We need the rear weather skin and electrical barrier of a solar module, 500,000 a year. It bonds in a vacuum laminator, at about 140 °C, to a film that covers the cells, and must match the glass in front: 1716 x 1128 mm with 2 mm corners.

From the sheet's centre, with x across the short side, junction boxes are bonded on at x = -368, 0 and 368. Each box floor has a window 76 mm along x by 13 mm. Two copper tails pass through at each centre, one either side; their farthest corners lie 4.2 mm from it. They are threaded by hand or gripper. The floor's bond round the window must stay whole.

The edge enters a silicone-filled groove, which leaves up to 0.5 mm for the sheet's thickness. It faces 1500 V DC, sun, rain and -40 to +85 °C for 25 years. Mass counts, as people lift the module.

A thin polyester film insulates and weighs little: 1.94 m² at 0.3 mm is about 0.8 kg. I take a 1500 V grade with a weather skin behind and a primer toward the film. At 1500 V the sheet alone sees 5 kV/mm. Its insulation and ageing are still to be tested.

It is cut flat from the roll, to the glass's outline and 2 mm corners. The thickness leaves 0.2 mm of the allowed room to the silicone.

The three holes are round and 12 mm across. That gives the tails' corners 1.8 mm for threading, yet stays inside the 13 mm window, so no hole cuts into the bonded floor. One hole takes both tails of a box, which leaves only three openings in the barrier.

The model, in CadQuery:

```python
"""Backsheet. A 1500 V grade: polyester with a weather skin behind and a primer toward the film, drawn as one ply"""

import cadquery as cq

CELL_W = 182
COLUMN_GAP = 2
COLUMN_PITCH = CELL_W + COLUMN_GAP
GROUP_PITCH = 2 * COLUMN_PITCH
PANE_L, PANE_W, PANE_R = 1716, 1128, 2
BACKSHEET_T = 0.3
TAIL_HOLE = 12
thickness = BACKSHEET_T
tail_holes = True

sheet = (
    cq.Workplane("XY")
    .rect(PANE_W, PANE_L)
    .extrude(thickness)
    .edges("|Z")
    .fillet(PANE_R)
)
if tail_holes:
    holes = (
        cq.Workplane("XY")
        .pushPoints([(-GROUP_PITCH, 0), (0, 0), (GROUP_PITCH, 0)])
        .circle(TAIL_HOLE / 2)
        .extrude(thickness)
    )
    sheet = sheet.cut(holes)

result = sheet
```
